This piston drives a gripper's finger through a cross pin. Depths are below the cylinder's floor, on the bore's axis.

- Bore 16 mm. A jet screw's head, 6.5 across and 3 tall, stands on the floor's centre, and air enters there.
- It carries a 10 × 16 × 4 U-cup and a split guide ring, 16 × 13 × 2.5.
- Return spring: 13 outside, 0.9 wire, upper end at 11.2, up to 14 N.
- Plastic guide from 23.5 to 26: a 10 mm hole narrowed to 7.6 by two side flats, with a third flat 4.1 behind the axis.
- Drive pin: 2.5 mm, at 30.25 and 1.35 ahead of the axis at rest. It enters from the rear, between prongs 7.6 apart, and slides 0.5 in use.
- Stroke 3.6. At its end the fork's floor lies at 37.4, 2 behind the axis, and rises rearward at 25°.

Greased, 8 bar. A knock can drive the pin upward with 344 N while the piston rests on the floor. Yearly need: 1,500.

The knock decides the metal. It passes through the crown's rim, which is only 0.7 mm thick where the dish meets the seal groove's root, and bends it with about 320 MPa on the drive pin's side. I take 7075-T6, turned, then milled for the tongue and slot, and hard anodised.

The lands are 15.4 mm across, so the guide ring runs on the bore and the metal doesn't. A dish 0.5 mm deep lets air act while the rim is seated, and a 4 mm hollow clears the jet's head. An 11 mm spigot centres the spring.

The 9.8 mm stem has three flats, so it fits its guide one way only. They start high enough to stay in the guide over the whole stroke. The 2.6 mm slot opens to the rear with a flare for the pin. Its upper side is solid and takes the air force; the 1.25 mm jaw below only returns the finger. That jaw stops 2 mm short of the rear flat, which clears the tilted fork by 0.9 mm.

The part in OpenSCAD (millimetres):

```openscad
// Piston, at rest. z points up from 12 below the cylinder's floor, on the bore's axis; +y is the rear.
//
// The plug is the plastic guide, and the restrictor is the jet screw.

$fn = 96;
eps = 0.01;

HINGE_Z = -19;
EDGE = 0.3;
DRIVE_PIN_D = 2.5;
BORE_D = 16;
FLOOR_Z = 12;
SIDE_PLAY = 0.2;
HEEL_TOP = 4.5;
DRIVE_UP = HEEL_TOP - 1.5 * DRIVE_PIN_D;  // drive pin above the finger's hinge, 1.5 pin diameters below the finger's top edge
FORK_W = 7.6;
PISTON_D = BORE_D - 0.6;  // guide ring and plug keep the lands off the bore
LAND_L = 1.2;
PISTON_HEAD_L = 11.2;
DISH_D = 12;  // lets the air under the seated crown
DISH_DEPTH = 0.5;
HOLLOW_D = 7.5;  // room for the restrictor's head
HOLLOW_DEPTH = 4;
SEAL_GROOVE_D = 10;  // for a 10 x 16 x 4 U-cup
SEAL_GROOVE_W = 5;
BAND_GROOVE_D = 12.9;  // for a 16 x 13 x 2.5 guide ring: 0.04 of play when coated
BAND_GROOVE_W = 2.65;
SEAL_Z = FLOOR_Z - LAND_L - SEAL_GROOVE_W;
BAND_Z = SEAL_Z - LAND_L - BAND_GROOVE_W;
PISTON_BACK_Z = FLOOR_Z - PISTON_HEAD_L;
SPIGOT_D = 11;  // centres the spring
SPIGOT_L = 1.5;
SHOULDER_Z = PISTON_BACK_Z - SPIGOT_L;
GUIDE_D = 10;  // the stem's opening in the plug
GUIDE_PLAY = 0.2;
STEM_D = GUIDE_D - GUIDE_PLAY;
STEM_END_Z = -20.8;
STEM_CHAMFER = 1.2;
TONGUE_T = FORK_W - SIDE_PLAY;
TONGUE_Z = -7;  // the flats run in the plug over the whole stroke
FLAT_Y = 4;  // a third flat on the slot's open side: the plug fits one way only
SLOT_W = DRIVE_PIN_D + 0.1;  // cross slot for the drive pin (2.57 when coated)
SLOT_Y = -1.6;  // the centre of its round end
FLARE_L = 1.5;  // lead-in where the slot opens to the rear
FLARE = 0.4;
JAW_Y = 2;  // the slot's lower jaw ends here, clear of the closed fork's floor
SLOT_Z = HINGE_Z + DRIVE_UP;

// A half section through points [diameter, z]
module half_section(points) {
    polygon([for (p = points) [p[0] / 2, p[1]]]);
}

// Stem, spring spigot and head
module body() {
    rotate_extrude()
        half_section([
            [0, STEM_END_Z], [STEM_D - 2 * STEM_CHAMFER, STEM_END_Z],
            [STEM_D, STEM_END_Z + STEM_CHAMFER], [STEM_D, SHOULDER_Z],
            [SPIGOT_D - 2 * EDGE, SHOULDER_Z], [SPIGOT_D, SHOULDER_Z + EDGE], [SPIGOT_D, PISTON_BACK_Z],
            [PISTON_D - 2 * EDGE, PISTON_BACK_Z], [PISTON_D, PISTON_BACK_Z + EDGE],
            [PISTON_D, FLOOR_Z - EDGE], [PISTON_D - 2 * EDGE, FLOOR_Z], [0, FLOOR_Z]
        ]);
}

module groove(z, d, width) {
    translate([0, 0, z])
        linear_extrude(width)
            difference() {
                circle(d = BORE_D);
                circle(d = d);
            }
}

// Dish and hollow in the crown
module crown_recess() {
    translate([0, 0, FLOOR_Z - DISH_DEPTH])
        cylinder(d = DISH_D, h = DISH_DEPTH + eps);
    translate([0, 0, FLOOR_Z - HOLLOW_DEPTH])
        cylinder(d = HOLLOW_D, h = HOLLOW_DEPTH + eps);
}

// The tongue's three flats
module tongue_flats() {
    translate([0, 0, STEM_END_Z - eps])
        linear_extrude(TONGUE_Z - STEM_END_Z + eps)
            difference() {
                circle(d = BORE_D);
                translate([-TONGUE_T / 2, FLAT_Y - GUIDE_D])
                    square([TONGUE_T, GUIDE_D]);
            }
}

// Cross slot, with its lower jaw cut short
module cross_slot() {
    lower = SLOT_Z - SLOT_W / 2;
    upper = SLOT_Z + SLOT_W / 2;
    rotate([90, 0, 90])
        linear_extrude(GUIDE_D, center = true) {
            translate([SLOT_Y, SLOT_Z])
                circle(d = SLOT_W);
            polygon([
                [SLOT_Y, lower], [JAW_Y - FLARE_L, lower], [JAW_Y, lower - FLARE],
                [JAW_Y, STEM_END_Z - eps], [FLAT_Y + eps, STEM_END_Z - eps],
                [FLAT_Y + eps, upper + FLARE], [FLAT_Y, upper + FLARE],
                [FLAT_Y - FLARE_L, upper], [SLOT_Y, upper]
            ]);
        }
}

difference() {
    body();
    // Grooves for seal and guide ring
    groove(SEAL_Z, SEAL_GROOVE_D, SEAL_GROOVE_W);
    groove(BAND_Z, BAND_GROOVE_D, BAND_GROOVE_W);
    crown_recess();
    tongue_flats();
    cross_slot();
}
```
